- Drives a sliding deck, 560 mm of travel, from a small stepper motor.
- Datum: motor face, z 0, on the shaft axis.
- Shaft: 5 mm, ends at z 24, with a flat 2 mm from the axis over its last 15 mm.
- Rack: module 1, 20° flanks, teeth from z 17 to 25, gaps 0.08 mm wider than nominal. Its pitch line is 9 mm from the axis.
- The deck closes the space above at z 25.
- The motor hangs under a plate whose top is at z 12, with a 22.1 mm hole round the shaft. The fastening must be reachable from above that plate.
- Torque: 0.42 N·m at stall.
- Occasional ethanol, little grease. 200 a year.

A pitch line 9 mm from the axis at module 1 means 18 teeth. That is just above 17, below which 20° teeth are undercut. One turn moves the deck 56.5 mm.

Stall torque puts 0.42 / 0.009 = 47 N on a tooth. With a face of 7 mm the bending stress is about 22 MPa, so brass C360 is strong enough. It also runs well on a steel rack with little grease. I turn the blank, hob the teeth and cross-drill the hub.

The teeth lie at z 17 to 24, inside the rack's height and 1 mm below the deck. Beneath them is a hub, 14 mm across and 7 mm long, thinner than the tooth roots so that the hob runs out freely. Its M3 set screw sits at z 14, 2 mm above the plate, and bears on the shaft's flat.

The teeth are 0.08 mm thin, which gives 0.16 mm of play with this rack.

The model, in CadQuery:

```python
"""Pinion. Here z 0 is the lower end of the hub, 10 mm above the motor face."""

import math
import cadquery as cq

MOTOR_SHAFT = 5
MODULE = 1
TEETH = 18
BACKLASH = 0.08
PINION_FACE, HUB_D, HUB_H, SET_SCREW_H = 7, 14, 7, 4
SET_SCREW_D = 3

pitch = MODULE * TEETH / 2
base, root, tip = pitch * math.cos(math.radians(20)), pitch - 1.25 * MODULE, pitch + MODULE


def involute(r):
    angle = math.acos(min(base / r, 1))
    return math.tan(angle) - angle


def half(r):
    """Half the angle a tooth takes up at radius r."""
    return (math.pi * MODULE / 2 - BACKLASH) / 2 / pitch + involute(pitch) - involute(r)


def polar(r, angle):
    return (r * math.cos(angle), r * math.sin(angle))


def flank(r, side, turn):
    """The point at radius r on one side of the tooth that stands at angle turn."""
    return polar(r, turn + side * half(r))


radii = [base + (tip - base) * k / 4 for k in range(5)]
step = 2 * math.pi / TEETH

teeth = cq.Workplane("XY", origin=(0, 0, HUB_H)).moveTo(*flank(root, -1, 0))
for i in range(TEETH):
    turn = i * step
    teeth = (
        teeth.lineTo(*flank(base, -1, turn))
        .spline([flank(r, -1, turn) for r in radii[1:]], includeCurrent=True)
        .threePointArc(polar(tip, turn), flank(tip, 1, turn))
        .spline([flank(r, 1, turn) for r in reversed(radii[:-1])], includeCurrent=True)
        .lineTo(*flank(root, 1, turn))
        .threePointArc(polar(root, turn + step / 2), flank(root, -1, turn + step))
    )
teeth = teeth.close().extrude(PINION_FACE)

set_screw = (
    cq.Workplane("YZ", origin=(0, 0, SET_SCREW_H))
    .circle(SET_SCREW_D / 2)
    .extrude(HUB_D / 2)
)

result = (
    cq.Workplane("XY")
    .circle(HUB_D / 2)
    .extrude(HUB_H)
    .union(teeth)
    .faces(">Z")
    .workplane(origin=(0, 0, 0))
    .hole(MOTOR_SHAFT)
    .cut(set_screw)
)
```
